A fuse cover must stay shut while its pole is on. I want one part that senses the contact drive and bars the cover; 80,000 a year.

Positions in mm: depth from the back plate / height above the shaft / distance left of the pole's middle plane.

- Pivot: a 4 mm post at 62.8/33.2, on the side wall, whose inner face is at 15.5 left.
- Drive pin: 4 mm steel, at depth 36, end at 15 left. It rises from height 16.8 at OFF to 27.7 at ON.
- Cover's hook: 7 to 9.4 left, top at height 33.9, front face at depth 99. It enters and leaves toward the front.
- Live fuse clip, 690 V: its rings reach 10.8 left, between depths 74 and 96. The copper bar that carries it is live too and reaches 10 left, between depths 62.5 and 65.
- Room: its roof is at height 38.2, and a tie rod's tube, 10.5 mm across, runs through it from side to side at 52.5/36.

At ON the hook must be caught by at least 1.5 mm; at OFF it must pass freely. Don't rely on gravity or a spring to release it.

The lever passes close to a live clip, so it is moulded in PBT-GF30 V0, which insulates. Its plate is 4 mm thick and lies 11.2 to 15.2 mm from the middle plane, between the clip's rings and the wall.

A jaw lies over the drive pin's path. Near ON the pin lifts it by 2.2 mm. The pin acts 26.8 mm from the pivot and the bolt 36.6 mm, so the bolt drops 2.2 x 36.6 / 26.8 = 3.0 mm. Its underside goes from height 35 to 32 mm: up to 1.1 mm clear of the hook at OFF, 1.9 mm below its top at ON.

On the way back the pin runs down a ramp below the jaw and pushes the bolt up again, so no spring is needed. At OFF the ramp ends up 0.33 mm short of the pin, which acts on it 30.6 mm from the pivot. The bolt's far edge, at 40.1 mm, can so sink by 0.33 x 40.1 / 30.6 = 0.4 mm, and still clears the hook by 0.7 mm.

The bolt reaches in to 6 mm from the middle plane and so covers the hook's full width. The flat back is the mould's parting face.

The part in CadQuery (millimetres):

```python
"""Lock lever. Locks the cover. Near ON the drive pin lifts its jaw, which lowers its bolt in front of the cover's hook;
near OFF the pin runs down the ramp below the jaw and raises the bolt again."""

from math import asin, cos, degrees, radians, sin, tan
import cadquery as cq

PITCH = 36
WALL = 2.5
DRAFT = 1
SIDE = PITCH / 2
SHOULDER = 41
BAR_W = 20
CRANK_R, LINK_L = 12.5, 15.5
TO_CENTRE, OVER_CENTRE = 62, 10  # past its dead centre the contact springs hold the crank on the ON stop
PIN_D = 4
LINK_LEAN, LEAN_ON = (degrees(asin(CRANK_R * sin(radians(angle)) / LINK_L)) for angle in (TO_CENTRE, OVER_CENTRE))
CARRIER_Y, CARRIER_ON = (CRANK_R * cos(radians(a)) + LINK_L * cos(radians(b)) for a, b in ((TO_CENTRE, LINK_LEAN), (OVER_CENTRE, LEAN_ON)))
LEVER_X, LEVER_Y, LEVER_HUB, LEVER_POST, LEVER_T, LEVER_Z = 62.8, 33.2, 9, 4, 4, SIDE - WALL - 0.3
LEVER_LIFT, BOLT_X, BOLT_L, BOLT_H, BOLT_TOP = 2.2, 99.4, 3.6, 3, SHOULDER - WALL - 0.3
HASP_Z = 7


def span(x0, x1, y0, y1):
    """A rectangle between four sizes."""
    return cq.Workplane("XY").polyline([(x0, y0), (x1, y0), (x1, y1), (x0, y1)]).close().val()


def drafted(outline, z0, z1, lean=DRAFT):
    """A solid that has the outline at z0 and narrows toward z1, with sharp corners."""
    end = outline.offset2D(-abs(z1 - z0) * tan(radians(lean)), "intersection")[0]
    return cq.Solid.makeLoft([outline.moved(cq.Location((0, 0, z0))), end.moved(cq.Location((0, 0, z1)))])


def post(x, y, d, z0, z1, lean=DRAFT):
    """A round boss that has the diameter d at z0 and narrows toward z1."""
    height = abs(z1 - z0)
    return cq.Solid.makeCone(d / 2, d / 2 - height * tan(radians(lean)), height, cq.Vector(x, y, z0), cq.Vector(0, 0, z1 - z0))


jaw, toe = CARRIER_ON + PIN_D / 2 - LEVER_LIFT, CARRIER_Y - PIN_D / 2 - 0.3
points = [(33.5, jaw + 4), (33.5, jaw), (40, jaw), (40, toe + 3), (37, toe), (37, toe - 1), (41.5, toe - 1), (44.5, 23), (57.5, 24.5),
          (LEVER_X, 30), (BOLT_X + BOLT_L, BOLT_TOP - 4), (BOLT_X + BOLT_L, BOLT_TOP - 0.5), (LEVER_X, 36), (56, 29), (47, 29), (42, jaw + 4)]
outline = (
    cq.Sketch()
    .polygon(points + points[:1])
    .push([(LEVER_X, LEVER_Y)])
    .circle(LEVER_HUB / 2)
    .reset()
    .clean()
    .wires()
    .val()
)
bolt = span(BOLT_X, BOLT_X + BOLT_L - 0.1, BOLT_TOP - BOLT_H - 0.2, BOLT_TOP - 0.7)

lever = (
    cq.Workplane(obj=drafted(outline, LEVER_Z, LEVER_Z - LEVER_T))
    .union(cq.Workplane(obj=drafted(bolt, LEVER_Z - 1, HASP_Z - 1, DRAFT / 2)))
    .union(cq.Workplane(obj=post(LEVER_X, LEVER_Y, LEVER_HUB - 1, LEVER_Z, BAR_W / 2 + 0.3)))
    .cut(cq.Workplane("XY", origin=(LEVER_X, LEVER_Y, 0)).circle(LEVER_POST / 2 + 0.1).extrude(LEVER_Z + 1))
)

result = lever
```
